- Left wall of a mower's electrics box; it also carries the fan and the charging socket.
- Datum: the front lower edge of the box's tray. X back, Z up.
- The tray's floor runs from X 0 to 202, with a wall at each end.
- The lid's top lies at Z 231 back to X 79, then falls to Z 150 at X 202. Its folded edges reach X -1.9 and 203.9. The lid drops in just inside this wall, with a gap of 0.5 mm.
- Under the lid's end, a ledge 8 mm wide is welded to this wall. It carries a foam strip 3 mm thick, which the lid squeezes to 2 mm.
- Fan inside: 92 mm square with an 88 mm duct, centred at (61, 102), screws 82.5 mm apart. A filter outside takes the same M4 screws.
- Charging socket from outside, at (53, 198): body 27.4 x 19.4 mm, two M3 screws 40 mm apart.
- Rain, dust, wet grass. 300 a year.

Rain on the lid can run into the gap at its end, above all when the mower leans on a slope, and this wall can't stop it. The foam on the ledge below keeps it out of the box. The wall stands taller than the lid to shield the gap from spray and grass that come from the side. Its outline follows the lid's shape but rises to Z 240 in front and 160 at the back, 9 to 18 mm above it. In X it runs from -2 to 205, which just covers the lid's folded edges.

I use 3 mm mild steel, laser-cut and welded to the tray. That thickness holds six turns of M3, so the socket's two screws go straight into tapped holes. The fan's four screws pass through 4.5 mm holes into the fan itself, and clamp the filter on the way.

The air opening is 86 mm, a little less than the fan's own duct, so the frame seats all round. The socket's cut-out is 28 x 20 mm. It sits above the fan, where a user can reach it and splashes from the ground are fewest.

The model, in build123d:

```python
"""Left end, drawn lying flat from the tray's front lower edge: Y here is the box's Z (up), and Z here points out of the box from the middle of the sheet."""

from math import acos, atan2, cos, degrees, dist, radians, sin
from build123d import *

SIDES = (-1, 1)
GA11 = 3.04
SHELF_Z = 283
BOX_X = 478
BOX_REAR = 680
END_TOP, END_KNEE_X, END_EAVE_Z = 523, 571, 443
FAN_AT = (539, 385)
FAN_SCREW = 41.25
SOCKET_AT = (531, 481)
SOCKET_SCREW = 20


def polar(r, angle, centre=(0, 0)):
    return centre[0] + r * cos(radians(angle)), centre[1] + r * sin(radians(angle))


def wrapped(circles):
    """The line that a string takes anticlockwise round circles (x, y, r); r < 0 is a hollow, r = 0 a corner."""
    pairs = list(zip(circles, circles[1:] + circles[:1]))
    normals = [degrees(atan2(b[1] - a[1], b[0] - a[0]) - acos((a[2] - b[2]) / dist(a[:2], b[:2]))) for a, b in pairs]
    edges = []
    for k, (a, b) in enumerate(pairs):
        came, goes = normals[k - 1], normals[k]
        turn = (goes - came) % 360 - 360 * (a[2] < 0)
        if a[2]:
            edges.append(Edge.make_three_point_arc(*[polar(a[2], came + turn * f, a) for f in (0, 0.5, 1)]))
        edges.append(Edge.make_line(polar(a[2], goes, a), polar(b[2], goes, b)))
    return Wire(edges)


def hull(*circles):
    return Face(wrapped(list(circles)))


def outline(*corners):
    """A polygon; a corner (x, y, r) is rounded."""
    corners = list(corners)
    if sum(a[0] * b[1] - a[1] * b[0] for a, b in zip(corners, corners[1:] + corners[:1])) < 0:
        corners.reverse()
    circles = []
    for before, here, after in zip(corners[-1:] + corners, corners, corners[1:] + corners[:1]):
        r, p = here[2] if len(here) > 2 else 0, Vector(here[:2])
        u, v = (Vector(before[:2]) - p).normalized(), (Vector(after[:2]) - p).normalized()
        centre = p + (u + v) * (r / abs(u.cross(v).Z)) if r else p
        circles.append((centre.X, centre.Y, r if v.cross(u).Z > 0 else -r))
    return hull(*circles)


def panel(x0, x1, y0, y1, r=0):
    return outline((x0, y0, r), (x1, y0, r), (x1, y1, r), (x0, y1, r))


def discs(d, centres):
    return [Face(Wire.make_circle(d / 2, Plane((x, y, 0)))) for x, y in centres]


def pierce(faces, plane=Plane.XY, reach=1000):
    """Cuts these faces, laid on the plane, right through the piece in hand."""
    extrude([plane * face for face in faces], reach, both=True, mode=Mode.SUBTRACT)


def flat_piece(shape, t, holes=()):
    """A plate about its middle plane."""
    with BuildPart() as plate:
        extrude(shape, t / 2, both=True)
        if holes:
            pierce(holes)
    return plate.part


FAN_SCREWS = [(x * FAN_SCREW, z * FAN_SCREW) for x in SIDES for z in SIDES]
SOCKET_SCREWS = [(SOCKET_AT[0] + s * SOCKET_SCREW, SOCKET_AT[1]) for s in SIDES]
vent = FAN_AT
screw_d = 4.5
more = [Pos(*SOCKET_AT) * panel(-14, 14, -10, 10, 2), *discs(3, SOCKET_SCREWS)]

corners = [(BOX_X - 2, SHELF_Z, 0), (BOX_REAR + 3, SHELF_Z, 0), (BOX_REAR + 3, END_EAVE_Z, 3), (END_KNEE_X, END_TOP, 6), (BOX_X - 2, END_TOP, 6)]
holes = discs(86, [vent]) + discs(screw_d, [(vent[0] + x, vent[1] + z) for x, z in FAN_SCREWS]) + list(more)

result = flat_piece(outline(*[(x - BOX_X, z - SHELF_Z, r) for x, z, r in corners]), GA11, [Pos(-BOX_X, -SHELF_Z) * hole for hole in holes])
```
